Below the gripper's palm we need a cover that carries three small units: a thermal camera (24 x 18 x 18 mm) and a lamp (24 x 16 x 16), both looking forward, and a gas sensor with microphone (26 x 32 x 14). Each has two M3 threads underneath, 0.6 of its length apart.

Datum: the palm's middle, between the finger pivots; f forward, y sideways, u up. The palm's lid ends at u = -17.5, with M3 threads at f = ±23.5, y = ±5.5. Screw heads, 5.5 mm across and 3 mm high, stand out of it at f = ±23.5, y = ±14.5. The fingers' hubs, 12 mm in radius, turn about f = 0, y = ±31 beside the cover. A motor 32 mm across lies along the axis u = 0 from f = 32 to 85. Its mounting plate, 42 mm wide, stands from f = 28 to 32 and reaches down to u = -12. The upper cover meets yours at u = 0 from f = 28.5 to 88; it has a grille that lets in air and sound. Expect knocks and dust. One a year.

This is a hollow, tapered shape with pockets, wanted once a year and loaded only by knocks, so it is printed in nylon powder.

The fingers shape the rear. Their hubs come to 19 mm from the middle, so the cover is 36.6 mm wide there, which leaves 0.7 mm on each side. In front of them it widens to 52 mm. The underside slopes down to u = -42, deep enough for the thermal camera to stand 5.5 mm below the motor.

Inside, the front is one open bay, 43 mm wide. Camera and lamp stand side by side behind two 12 mm holes in the front wall, with the gas sensor behind them. All three are screwed through the 2.5 mm floor. Apart from joints 0.3 to 0.5 mm wide, the sensor gets its air only through the grille above, so its response must be tested.

Four M3 screws hold the cover to the lid. Deep counterbores leave 5 mm of plastic under their heads. Pockets 3.5 mm deep clear the lid's own screws. The front two end at f = 27, which leaves a 1.5 mm wall to the bay, and 0.75 mm in front of the screw heads. Reaching as far ahead of their screws as behind them, to f = 29, they would run 0.5 mm into the bay and open it to both sides through slots 3.5 mm high, which let in dust.

The model, in OpenSCAD:

```openscad
// Gripper chin. The lower cover; the thermal camera and the lamp look through its front.

$fn = 96;
eps = 0.01;

CLEARANCE = 3.4;  // M3
CAP_HEAD = 5.5;  // M3, ISO 4762
DRUM_R = 28;
PALM_HALF = 17.5;
PALM_SCREWS = [for (a = [-23.5, 23.5], b = [-14.5, 14.5]) [a, b]];
CHIN_SCREWS = [for (a = [-23.5, 23.5], b = [-5.5, 5.5]) [a, b]];

NOSE_END = 88;
NOSE_Y = 26;
NOSE_START = DRUM_R + 0.5;
CHIN_U = -42;
CHIN_WALL = 2.5;

// Size, place and whether it looks through the front
CHIN_UNITS = [
    [[24, 18, 18], [NOSE_END - CHIN_WALL - 12, -10], true],  // Thermal camera
    [[24, 16, 16], [NOSE_END - CHIN_WALL - 12, 11], true],  // Lamp
    [[26, 32, 14], [43, 0], false]  // Gas sensor
];

waist = 18.3;
floor_z = CHIN_U + CHIN_WALL;

// A box between pairs of coordinates
module block(x, y, z) {
    translate([x[0], y[0], z[0]])
        cube([x[1] - x[0], y[1] - y[0], z[1] - z[0]]);
}

module side_profile() {
    polygon([
        [-DRUM_R, -PALM_HALF], [-DRUM_R, -32], [10, CHIN_U], [NOSE_END, CHIN_U],
        [NOSE_END, -0.3], [NOSE_START, -0.3], [NOSE_START, -PALM_HALF]
    ]);
}

module plan_profile() {
    polygon([
        [-DRUM_R, -waist], [14, -waist], [34, -NOSE_Y], [NOSE_END, 2 - NOSE_Y],
        [NOSE_END, NOSE_Y - 2], [34, NOSE_Y], [14, waist], [-DRUM_R, waist]
    ]);
}

module body() {
    intersection() {
        rotate([90, 0, 0])
            linear_extrude(2 * (NOSE_Y + eps), center = true)
                side_profile();
        translate([0, 0, CHIN_U - eps])
            linear_extrude(-CHIN_U + eps)
                plan_profile();
    }
}

module unit_holes(size, place, window) {
    for (side = [-0.3, 0.3])
        translate([place[0] + side * size[0], place[1], CHIN_U - eps])
            cylinder(d = CLEARANCE, h = CHIN_WALL + 2 * eps);
    if (window)
        translate([NOSE_END + eps, place[1], floor_z + size[2] / 2])
            rotate([0, -90, 0])
                cylinder(d = 12, h = CHIN_WALL + eps);
}

module chin_screw_hole() {
    translate([0, 0, CHIN_U - eps]) {
        cylinder(d = CLEARANCE, h = -CHIN_U - PALM_HALF + 2 * eps);
        cylinder(r = CAP_HEAD / 2 + 0.5, h = -CHIN_U - PALM_HALF - 5 + eps);
    }
}

difference() {
    body();

    block([NOSE_START - eps, NOSE_END - CHIN_WALL + 0.3], [-21.5, 21.5], [floor_z, 0]);
    block([-18, 18], [-15, 15], [-30, 0]);

    // room for the heads of the lid's own screws; a wall of 1.5 keeps the front ones out of the bay
    for (p = PALM_SCREWS)
        block(
            [p[0] - 5.5 - eps, min(p[0] + 5.5 + eps, NOSE_START - 1.5)],
            p[1] > 0 ? [p[1] - 3.5, NOSE_Y] : [-NOSE_Y, p[1] + 3.5],
            [-PALM_HALF - 3.5, -PALM_HALF + eps]
        );

    for (unit = CHIN_UNITS)
        unit_holes(unit[0], unit[1], unit[2]);

    for (p = CHIN_SCREWS)
        translate([p[0], p[1], 0])
            chin_screw_hole();
}
```
